Four infrared eyes tell a pool robot that a wall is near, and each needs a body that carries its circuit board through the hull; 12,000 are needed a year. From the hull's outer face, the wall is 2.5 mm thick with an 18.3 mm hole, and a rubber bumper outside has a 17.5 mm bore through a floor 4 mm thick, then a pocket 21.5 mm across up to its rim at 14 mm; the body must press that floor down by 0.5 mm to seal it. The round board is 14.7 mm across and 1.6 mm thick, with emitter and receiver 3.3 mm either side of the axis, no light may pass directly between them, and a cap that passes infrared will be bonded over the outer end, in sun and chlorinated water.

Clamping from inside the hull suggests a threaded tube: an M18 x 1 shank, 10 mm deep behind the hull's face, takes a thin panel nut. A flange 20.9 mm across has its underside at 3.5 mm, where it squeezes the 4 mm rubber floor by the half millimetre asked. The 18 mm shank also stretches the bumper's 17.5 mm bore.

The board rests on a shoulder inside. From there a wall about 1.2 mm thick rises between the two eyes to the closed end, and a fin carries on outside it for 1.1 mm, to part the light within the cap as well. Two 4 mm holes let the beams out. The cap fits over a 14.6 mm nose.

Black ASA is moulded, and the thread is cut afterwards, which avoids a split line across it. Little wall is left under the thread, about 0.8 mm at the mouth, so the nut must be tightened gently. A flat on the flange keeps the gate's stub off the rubber.

The model, in CadQuery:

```python
"""Sensor barrel. Its flange squeezes the bumper onto the hull; the baffle sits on the board, and stands through the window."""

import cadquery as cq

POD_BORE = 21.5
BARREL_D, BARREL_L, BARREL_SEAT = 18, 10, 3.5  # M18 x 1 sensor thread
BARREL_FLANGE_T, GATE_FLAT = 2, 9.7  # a flat on the flange keeps the gate's stub 1 from the bumper
NOSE_D = 14.6
NOSE_Z = 9.3
WINDOW_Z = 11
WINDOW_SEAT = BARREL_SEAT + BARREL_FLANGE_T
EYE_PITCH = 6.6
BAFFLE_T, BAFFLE_L, DISH_Z = 1.2, 12, WINDOW_Z - 0.6  # a black wall parts the two eyes, from the board to the window's face
SENSOR_BOARD_D = 14.7
SENSOR_SEAT = 1.5


def half_section(*points):
    """A closed outline of (radius, height) points, to revolve about z."""
    return cq.Workplane("XZ").polyline(points).close()


flange, seat, floor = POD_BORE / 2 - 0.3, SENSOR_BOARD_D / 2 + 0.05, NOSE_Z - 1.5
barrel = half_section(
    (seat + 0.15, -BARREL_L), (BARREL_D / 2 - 0.5, -BARREL_L), (BARREL_D / 2, 0.5 - BARREL_L), (BARREL_D / 2, BARREL_SEAT), (flange, BARREL_SEAT),
    (flange, WINDOW_SEAT), (NOSE_D / 2 + 0.05, WINDOW_SEAT), (NOSE_D / 2, NOSE_Z), (0, NOSE_Z), (0, floor), (5.9, floor), (6, SENSOR_SEAT), (seat, SENSOR_SEAT),
).revolve(360, (0, 0), (0, 1))
barrel = barrel.cut(cq.Workplane("XZ", origin=(0, GATE_FLAT, 0)).rect(2 * POD_BORE, 4 * BARREL_L).extrude(-5))

lower_baffle = (
    cq.Workplane(cq.Plane(origin=(0, 0, floor), xDir=(1, 0, 0), normal=(0, 0, -1)))
    .rect(BAFFLE_T, BAFFLE_L + 1)
    .extrude(floor - SENSOR_SEAT, taper=0.5)
)
upper_baffle = (
    cq.Workplane("XY", origin=(0, 0, NOSE_Z))
    .rect(BAFFLE_T - 0.1, BAFFLE_L - 0.1)
    .extrude(DISH_Z - NOSE_Z, taper=1)
)
eyes = (
    cq.Workplane("XY", origin=(0, 0, floor))
    .pushPoints([(-EYE_PITCH / 2, 0), (EYE_PITCH / 2, 0)])
    .circle(4 / 2)
    .extrude(NOSE_Z - floor)
)

result = barrel.union(lower_baffle).union(upper_baffle).cut(eyes)
```
